A portable welding arm needs a foot that joins its lowest gear to a base ring and lets the supply in. Measured up from the ring, the gear's output face is at 79 mm, with a Ø32 spigot 3 mm long, sixteen M3 threads on Ø48 and a hole for a Ø3 dowel 24 mm out on the inlet side. A seal runs on a thin ring lying on the foot's top, out to about Ø92. The base ring is Ø128 outside and Ø96 inside, with four M6 threads on Ø110, at 45° to the inlet, and two Ø5 dowels on the same circle, square to the inlet, standing 6 mm proud. The M6 screws must go in with the arm in place. An M16 x 1.5 socket, with 12 mm of thread and a Ø24 flange, sits at 22 mm height; its six wires run up through the gear, the earth by way of an M4 lug. Worst load: 125 N m tipping, 35 N m twist. Splashes and spatter; 300 a year.

The foot must be hollow, stiff and true at both ends. At 300 a year I turn it from a 6061-T6 billet, which needs no pattern, then mill and drill it.

A cone leads from Ø128 to a Ø92 neck with 4 mm walls. Tipping stresses the neck by 125,000 / 23,300 = 5.4 MPa, so strength is no issue. The 7 mm top leaves an M3x12 screw 5 mm of thread in the gear.

Four vee recesses open the cone above the M6 screws, so a key reaches them from outside. Their floor is 15 mm thick. Their roots lie 48 mm from the axis, which clears the screw heads by 2 mm and leaves 3 mm of wall to the Ø90 bore. The arm turns all round, so the worst tipping is straight away from one screw, which then pulls about 125 / 0.11 = 1,140 N.

A Ø26 flat for the socket is cut to 57 mm from the axis. That leaves 12 mm of wall, the length of its thread. The earth lug gets an M4 thread in the ceiling, 34 mm out toward the inlet.

CAD program (build123d, mm):

```python
"""Foot."""

from dataclasses import dataclass
from math import cos, radians, sin, tan
from build123d import *

SHOULDER_HEIGHT = 145
PITCH = {2: 0.4, 3: 0.5, 4: 0.7, 5: 0.8, 6: 1, 8: 1, 16: 1.5}  # M8 and M16 are the fine threads of sockets
CLEAR = {2: 2.4, 3: 3.4, 4: 4.5, 5: 5.5, 6: 6.6}
SUNK = 0.3
LEAD_IN = 0.5
EDGE = 0.3
DOWEL_PLAY = 0.03
DOWEL_D = 3
DOWEL_L = 8
BEARINGS = {"6700": (10, 15, 4), "6701": (12, 18, 4), "6802": (15, 24, 5), "6803": (17, 26, 5), "6804": (20, 32, 7)}  # bore, outside, width


@dataclass(frozen=True)
class Drive:
    """One size of drive module. z runs from the housing's end face toward the cap"""
    size: int  # strain wave gear
    gap: int  # housing to next link: the width of the black band
    flange_d: int
    case_pcd: int
    case_screws: int
    body_d: int
    race_l: int  # the output bearing's length in its seat
    cup_l: float  # of the flexspline
    out_d: int
    out_pcd: int
    out_screws: int
    pilot_d: int
    mate_t: int  # flange that is screwed to the output
    tube_bearing: str
    bearing: str
    stator_d: int
    rotor_d: int
    stack: int
    nest: float  # the coils reach so far round the front bearing's boss
    tie_l: int
    tie_angles: range
    watts: int
    rated: int  # N m: what the motor gives at 3000 rpm through a gear of 70% efficiency, within the gear's limit for average torque
    peak: int
    gear_grams: int
    motor_grams: int
    gear: str
    seal_w: int
    slip_n: int  # presses the brake star's linings: at a friction of 0.4 they hold 1.4 times the level arm with 3 kg, and slip under the gear's peak torque

    tube_d = property(lambda d: BEARINGS[d.tube_bearing][0])
    shaft_d = property(lambda d: BEARINGS[d.bearing][0])
    bearing_d = property(lambda d: BEARINGS[d.bearing][1])
    bearing_w = property(lambda d: BEARINGS[d.bearing][2])
    spline_d = property(lambda d: round(d.size * 2.54, 1))
    gear_l = property(lambda d: d.race_l + d.cup_l + CAN_SPIGOT)
    can_d = property(lambda d: d.stator_d + 2 * CAN_WALL)
    tie_pcd = property(lambda d: d.stator_d + CAN_WALL)
    floor = property(lambda d: d.seal_w - CAN_SPIGOT + CAN_LIP + d.bearing_w)
    stack_z = property(lambda d: d.floor - d.nest + 1 + WINDING)
    can_l = property(lambda d: d.stack_z + d.stack + WINDING + 2 + PLATE_SPIGOT)
    rear = property(lambda d: d.gear_l + d.can_l + PLATE_T)  # back of the bearing plate
    shaft_z = property(lambda d: d.gear_l - CAN_SPIGOT - 0.5 - CAM_W)
    seat_d = property(lambda d: d.shaft_d + 2.5)  # under the rotor


D20 = Drive(size=20, gap=6, flange_d=90, case_pcd=82, case_screws=12, body_d=74, race_l=7, cup_l=30.5, out_d=58, out_pcd=48, out_screws=16, pilot_d=32,
            mate_t=7, tube_bearing="6701", bearing="6804", stator_d=60, rotor_d=40, stack=18, nest=2.5, tie_l=50,
            tie_angles=range(22, 360, 45), watts=300, rated=64, peak=107, gear_grams=980, motor_grams=305, gear="high torque", seal_w=4, slip_n=85)
CAN_WALL = 6
CAN_SPIGOT = 2
CAN_LIP = 1
WINDING = 3
CAM_W = 7
PLATE_T = 6
PLATE_SPIGOT = 2


@dataclass(frozen=True)
class Shell:
    """An elbow-shaped joint housing. The axes cross at the origin; the output faces -z, the port +x."""
    name: str
    d: int
    nose: int  # to the output end
    port: int  # to the port face
    crown: int  # to the top of the cap
    rim: int  # slant of the cap's rim
    drive: Drive
    mate: Drive  # whose output pattern the port has
    post: int  # between board and cap


SHOULDER = Shell("Shoulder", d=94, nose=60, port=51, crown=59, rim=44, drive=D20, mate=D20, post=6)
FOOT_D, FOOT_NECK, FOOT_H, FOOT_RIM, FOOT_CONE, FOOT_BLEND = 128, 92, SHOULDER_HEIGHT - SHOULDER.nose - D20.gap, 18, 68, 25
FOOT_PCD, FOOT_SEAT, FOOT_BORE, RECESS_ROOT, RECESS_R, RECESS_ANGLE = 110, 15, 90, 48, 8.5, 56
INLET_Z, INLET_FACE, INLET_SPOT = 22, 57, 26  # the supply socket's height, its flat's distance from the axis and the flat's diameter
EARTH_X = -34


def polar(d, angles):
    return [(d / 2 * cos(radians(a)), d / 2 * sin(radians(a))) for a in angles]


def circle_of(d, count):
    """A screw circle that leaves the x axis free for dowel and cable."""
    return polar(d, [(k + 0.5) * 360 / count for k in range(count)])


def top(z):
    return Plane.XY.offset(z)


def under(z):
    return Plane((0, 0, z), x_dir=(1, 0, 0), z_dir=(0, 0, -1))


def side(angle, radius, z):
    """A face on the side of a round piece, looking outward."""
    (x, y), = polar(2, [angle])
    return Plane((radius * x, radius * y, z), x_dir=(0, 0, 1), z_dir=(x, y, 0))


def chamfered(profile):
    """The corners (r, z) of a turned profile; a third number chamfers that corner."""
    points = []
    for k, (r, z, *size) in enumerate(profile):
        here = Vector(r, z)
        ends = [Vector(*profile[n % len(profile)][:2]) for n in (k - 1, k + 1)]
        points += [here + (end - here).normalized() * size[0] for end in ends] if size else [here]
    return [(p.X, p.Y) for p in points]


def half_section(profile):
    with BuildSketch(Plane.XZ) as sketch:
        with BuildLine():
            Polyline(*chamfered(profile), close=True)
        make_face()
    return sketch.sketch


@dataclass
class Holes:
    """Holes that enter a face. kind: "drill", "ream" or "tap"; head: a counterbore (d, depth); sink: a countersink's diameter."""
    face: Plane
    at: list
    d: float
    depth: float
    kind: str = "drill"
    blind: bool = False
    head: tuple = ()
    sink: float = 0

    @property
    def pilot(self):
        """The drill that goes first: its diameter and full depth."""
        if self.kind == "tap":
            return self.d - PITCH[self.d], self.depth + 3 * PITCH[self.d] * self.blind
        return (round(self.d - 0.2, 1), self.depth + self.blind) if self.kind == "ream" else (self.d, self.depth)

    def seats(self, lift=0):
        """Where each screw's head bears."""
        down = self.head[1] if self.head else SUNK if self.sink else 0
        return [self.face.location * Pos(x, y, lift - down) for x, y in self.at]

    def threads(self):
        return [thread(self.d, self.face.from_local_coords((x, y, 0)), self.face.from_local_coords((x, y, -self.depth))) for x, y in self.at]


def thread(d, start, end, male=False):
    return {"male": male, "d": d, "pitch": PITCH[d], "from": list(start), "to": list(end)}


def hole_section(h):
    r, (pilot, depth) = h.d / 2, h.pilot
    mouth = [(h.head[0] / 2, 0), (h.head[0] / 2, -h.head[1]), (r, -h.head[1])] if h.head else [(h.sink / 2 + EDGE, EDGE), (r, r - h.sink / 2)] if h.sink else [(r, 0)]
    floor = [(pilot / 2, -h.depth), (pilot / 2, -depth), (0, -depth - 0.3 * pilot)] if h.blind else [(0, -h.depth)]
    return half_section([(0, mouth[0][1]), *mouth, (r, -h.depth), *floor])


def drill(*groups):
    """Cuts these holes in the piece being built."""
    for h in groups:
        hole = revolve(hole_section(h), Axis.Z, mode=Mode.PRIVATE)
        with Locations(*[h.face.location * Pos(x, y) for x, y in h.at]):
            add(hole, mode=Mode.SUBTRACT)


def dowel_holes(face, at, d=DOWEL_D):
    """The holes that dowels are pressed into, to half their length."""
    return Holes(face, at, d, DOWEL_L / 2, "ream", True)


def flange_holes(d, face):
    """The screws through a flange that sits on a gear's output, and the dowel that is pressed into it."""
    return [Holes(face, circle_of(d.out_pcd, d.out_screws), CLEAR[3], d.mate_t), dowel_holes(face, [(-d.out_pcd / 2, 0)])]


def foot_profile():
    ceiling = FOOT_H - D20.mate_t
    return [(FOOT_BORE / 2, 0, 1), (FOOT_D / 2, 0, 1), (FOOT_D / 2, FOOT_RIM), (FOOT_NECK / 2, FOOT_CONE), (FOOT_NECK / 2, FOOT_H, LEAD_IN),
            (D20.pilot_d / 2, FOOT_H, LEAD_IN), (D20.pilot_d / 2, ceiling, LEAD_IN), (FOOT_NECK / 2 - 4, ceiling, 2), (FOOT_NECK / 2 - 4, 60), (FOOT_BORE / 2, 50)]


def foot_holes():
    """Gear screws and dowel, base bolts, base dowels, inlet socket."""
    return [*flange_holes(D20, top(FOOT_H)), Holes(under(0), circle_of(FOOT_PCD, 4), CLEAR[6], FOOT_SEAT),
            Holes(under(0), polar(FOOT_PCD, (90, 270)), 5 + DOWEL_PLAY, 7, "ream", True),
            Holes(side(180, FOOT_D / 2, INLET_Z), [(0, 0)], 16, 21, "tap", head=(INLET_SPOT, FOOT_D / 2 - INLET_FACE))]


def earth_thread():
    """Its seat, the bolts' seats and all threads are masked when the foot is anodised."""
    return Holes(under(FOOT_H - D20.mate_t), [(EARTH_X, 0)], 4, D20.mate_t, "tap")


def foot_recess():
    """A bolt recess seen from above: a vee with a round root."""
    apex = RECESS_ROOT + RECESS_R - RECESS_R / sin(radians(RECESS_ANGLE))
    far = FOOT_D / 2 + 24
    spread = (far - apex) * tan(radians(RECESS_ANGLE))
    with BuildSketch(top(FOOT_SEAT)) as sketch:
        Polygon((apex, 0), (far, -spread), (far, spread), align=None)
        fillet(sketch.vertices(), RECESS_R)
    return sketch.sketch


with BuildPart() as foot:
    revolve(half_section(foot_profile()), Axis.Z)
    fillet(foot.edges().filter_by(GeomType.CIRCLE).filter_by_position(Axis.Z, FOOT_CONE - 1, FOOT_CONE + 1), FOOT_BLEND)
    for angle in range(45, 360, 90):
        extrude(Rot(0, 0, angle) * foot_recess(), FOOT_H, mode=Mode.SUBTRACT)
    drill(*foot_holes(), earth_thread())

result = foot.part
```
